- Air muscle over the outer joints of a long finger on a powered glove.
- Datum: z = 0 at the face of the knuckle bracket, z toward the fingertip. The fingertip cap's face is at z = 56.
- Bracket and cap each have a round socket, 9.65 across, into which the bellows is cemented. It is 4 deep in the bracket and 8 in the cap.
- A cloth strip 2 thick runs beneath, its top 8 below the bellows' axis. It keeps its length. Threads will tie the bellows down to it at several places, and these places must not fold.
- At +100 kPa the finger should curl 70 degrees with about 0.08 N m; at -60 kPa it opens.
- Not wider than the 17 mm bracket.
- Light, and soft to the touch.
- Output: 3,000 a year.

A thin, closed, pleated tube is a blow moulding. Plasticised PVC stays flexible, and it cements into the sockets.

Because the strip below can't stretch, the bellows bends as it grows. For 70 degrees its axis, 9 mm above the strip's middle, must lengthen by 9 x 1.22 = 11 mm. Shared by ten pleats, that is 1.1 mm each on the axis. Along their back, about 14.75 mm above the strip's middle, it is 14.75 x 1.22 = 18 mm. A pleat is 3 mm long and 4.24 mm along its wall, so ten of them pulled flat give only 12.4 mm. The sloping sides of the four bands must give the other 5.6 mm; the eight sides have 2 mm each to give. Whether they open that far at 100 kPa is to be tested.

The pleats run between 10 and 13 mm across. Taking 11.5 mm as the mean, 104 mm² x 0.1 MPa = 10.4 N, and at 9 mm that makes about 0.09 N m, to be tested.

The pleats stand in five pairs with four plain bands between them. The bands are 16 mm across, so they rest on the strip and stay inside the bracket's width. The threads go round them and leave the pleats free.

The wall is 0.65 mm; at 100 kPa the widest band sees 0.1 x 8 / 0.65 = 1.2 MPa. A neck of 9.5 mm, 4 mm long, is trimmed at each end for the sockets.

CAD program (FreeCAD, mm):

```python
"""Long bellows."""

import math
import FreeCAD as App
import Part
from FreeCAD import Vector

BELLOWS_D, BELLOWS_NECK, BELLOWS_SPIGOT, BELLOWS_WALL, PLEAT, BAND = 14, 9.5, 4, 0.65, 3, 6.5
LONG_BELLOWS = 4 * (2 * PLEAT + BAND) + 2 * PLEAT


def section(*points):
    """Half section (radius, height) of a round piece."""
    corners = [Vector(r, 0, z) for r, z in points]
    return Part.Face(Part.makePolygon(corners + corners[:1]))


def bellows_outside(length):
    """Pairs of pleats between plain bands, with a neck at each end."""
    neck, root, crest, bay = BELLOWS_NECK / 2, BELLOWS_D / 2 - 2, BELLOWS_D / 2, 2 * PLEAT + BAND
    pattern = [(crest - 0.5, PLEAT / 2), (root, PLEAT), (crest - 0.5, 1.5 * PLEAT), (root, 2 * PLEAT), (crest + 1, 2 * PLEAT + 1.2), (crest + 1, bay - 1.2), (root, bay)]
    pleats = [(r, z + i * bay) for i in range(math.ceil(length / bay)) for r, z in pattern if z + i * bay < length]
    return [(neck, -BELLOWS_SPIGOT), (neck, 0), *pleats, (neck, length), (neck, length + BELLOWS_SPIGOT)]


length = LONG_BELLOWS

outside = bellows_outside(length)
(neck, start), (_, end) = outside[0], outside[-1]
bellows = section((0, start), *outside, (0, end)).revolve(Vector(0, 0, 0), Vector(0, 0, 1), 360)

inside = section((-2, start - 2), (neck, start - 2), *outside[1:-1], (neck, end + 2), (-2, end + 2))
inside = inside.makeOffset2D(-BELLOWS_WALL)
half = inside.common(Part.makeBox(BELLOWS_D, 2, end - start + 8, Vector(0, -1, start - 4))).Faces[0]
bellows = bellows.cut(half.revolve(Vector(0, 0, 0), Vector(0, 0, 1), 360))

result = bellows
Part.show(result)
```
